Below a contactor's power terminals lie one live M3 coil screw and one case screw, which need a removable finger guard with access for a screwdriver. Take x from the middle, y outward from the contactor's centre and z from its back, seen from the front with this end up. The coil screw is at (-15.9, 29.2) with its head's top at z 42.6, the case screw at (5.3, 29.2) with its top at z 46.7; heads are under 6 mm across. A case edge at y 28, z 72 makes the screwdriver lean outward. The end wall, from y 23.8 to 25.5, has slots at z 44.5 to 47.9, from x 9.2 to 11.3 on both sides. Ribs 1.2 mm thick at x 0 and ±10.6 stand out to y 32, forward of z 53.5. Side walls leave 41.2 mm. The coil wire enters from the end at z 39. V-0 is required; yearly need 200,000.

The guard has to snap on and come off again, so it is injection moulded in unfilled PA6 V0, as a curved hood cored from behind, 40.5 mm wide.

Slots 1.9 mm wide let it slip over the ribs. Two legs, 1.2 mm thick, pass the slots in the end wall and hook behind it with 0.5 mm barbs. These must yield 0.4 mm over 7 mm, a strain of about 1.5%. A small ramp on the back of each barb lets the guard be pulled off.

At the two screws, scoops 7 mm wide lead the blade to a floor 2 mm thick, whose underside at z 47.5 clears the higher head. The 6.3 mm holes sit 0.4 mm outward of the screws, for the leaning screwdriver.

Aprons at both outer bays reach back to z 41.8. The one at the coil screw shields it and leaves about 3 mm for its wire.

The part in CadQuery (millimetres):

```python
"""Lower coil guard."""

import cadquery as cq

DRAFT = 0.5
PLAY = 0.2
THIN = 1.2
WIDTH = 45
BOTTOM = 34
PITCH, BOTH = 10.6, (1, -1)
POLES = [(k - 1.5) * PITCH for k in range(4)]
RIBS = [-PITCH, 0, PITCH]
END_Y = 29.2
CASE_SCREWS = [(POLES[2], END_Y), (POLES[1], -END_Y)]
COIL_SCREWS = [(POLES[0], END_Y), (POLES[3], END_Y), (POLES[3], -END_Y)]
RIB_Z = 53.5
ROOM_Y = 23.8
LEDGE_Y = 25.5
BAY_W = 9.4
ACCESS_D = 6.3
SKIRT_W = 7.9
BARB = 0.5
RAMP = 0.25
APRON_Z, HOOD_Z, HOOD_NOSE, SCOOP_W, LEG_W, LEG_H = 41.8, 44.7, 60, 7, 1.2, 3
LOWER_HOOD = (BOTTOM, 49.5, [-x for x, y in CASE_SCREWS + COIL_SCREWS if y < 0])


def drafted(w, h, length, r=0):
    """A prism along z that narrows away from its foot."""
    outline = cq.Sketch().rect(w, h)
    if r:
        outline = outline.vertices().fillet(r)
    return cq.Workplane("XY").placeSketch(outline).extrude(length, taper=DRAFT)


def boss(spots, w, h, z0, z1, r=0):
    """A boss or pocket of w x h at each spot, drafted from z0 to z1."""
    prism = drafted(w, h, abs(z1 - z0), r)
    if z1 < z0:
        prism = prism.rotate((0, 0, 0), (1, 0, 0), 180)
    return (
        cq.Workplane("XY", origin=(0, 0, z0))
        .pushPoints(spots)
        .eachpoint(lambda loc: prism.val().moved(loc), True)
    )


def barbed(x, thickness, root, catch, ramp=0):
    """The corners of a snap leg that hangs from root, with its barb outward; with a ramp, it can be pulled out again."""
    x0, x1, end = x - thickness / 2, x + thickness / 2, catch - 1.6
    return [(x0, root), (x0, end), (x1 - PLAY, end), (x1 + BARB, catch - 0.3), (x1 + BARB, catch), (x1, catch + ramp), (x1, root)]


def hood_section(top, inset=0):
    """The curved side view of a coil terminal guard, or of the room under it."""
    return (
        cq.Workplane("YZ")
        .moveTo(top - inset, HOOD_Z)
        .threePointArc((top - 2.5 - inset, RIB_Z - inset / 2), (LEDGE_Y + PLAY - inset / 2, HOOD_NOSE - inset))
        .lineTo(LEDGE_Y - inset, HOOD_Z)
        .close()
    )


def hood(top, floor, scoops):
    """The outside of a coil terminal guard: slotted for the ribs, scooped for the screwdriver."""
    return (
        hood_section(top)
        .extrude(WIDTH / 2, both=True)
        .intersect(boss([(0, LEDGE_Y + 10)], 3 * PITCH + BAY_W - 0.7, 20, HOOD_Z, HOOD_NOSE))
        .cut(boss([(x, LEDGE_Y) for x in RIBS], 1.9, 20, HOOD_NOSE, RIB_Z - 0.4))
        .cut(boss([(x, LEDGE_Y) for x in RIBS], 1.9, 2 * (top - 3.6 - LEDGE_Y), HOOD_NOSE, HOOD_Z))
        .cut(boss([(x, END_Y + 7) for x in scoops], SCOOP_W, 20, HOOD_NOSE, floor, r=3.2))
    )


def coil_guard(top, floor, scoops):
    guard = hood(top, floor, scoops)
    room = hood_section(top, THIN).extrude((PITCH - LEG_W) / 2, both=True)
    above = cq.Workplane("XY", origin=(0, 0, floor - 2)).rect(100, 100).extrude(20)
    low_room = room.cut(above)
    for x in POLES:
        guard = guard.cut((low_room if x in scoops else room).translate((x, 0, 0)))
    # The holes lie a little outward of the screws, as the screwdriver leans to pass the case edge in front of them
    holes = (
        cq.Workplane("XY", origin=(0, 0, HOOD_Z))
        .pushPoints([(x, END_Y + 2 * PLAY) for x in scoops])
        .circle(ACCESS_D / 2)
        .extrude(floor - HOOD_Z)
    )
    # Two legs snap through the housing's end wall
    leg = (
        cq.Workplane("XY", origin=(0, 0, HOOD_Z))
        .polyline(barbed(PITCH, LEG_W, top - 3, ROOM_Y - 2 * PLAY, RAMP))
        .close()
        .extrude(LEG_H)
    )
    # Two aprons; the one at the coil screw keeps a finger off it and lets its wire pass
    aprons = boss([(s * (POLES[3] + PLAY), BOTTOM - THIN / 2) for s in BOTH], SKIRT_W, THIN, HOOD_Z, APRON_Z)
    return guard.cut(holes).union(leg).union(leg.mirror("YZ")).union(aprons)


result = coil_guard(*LOWER_HOOD)
```
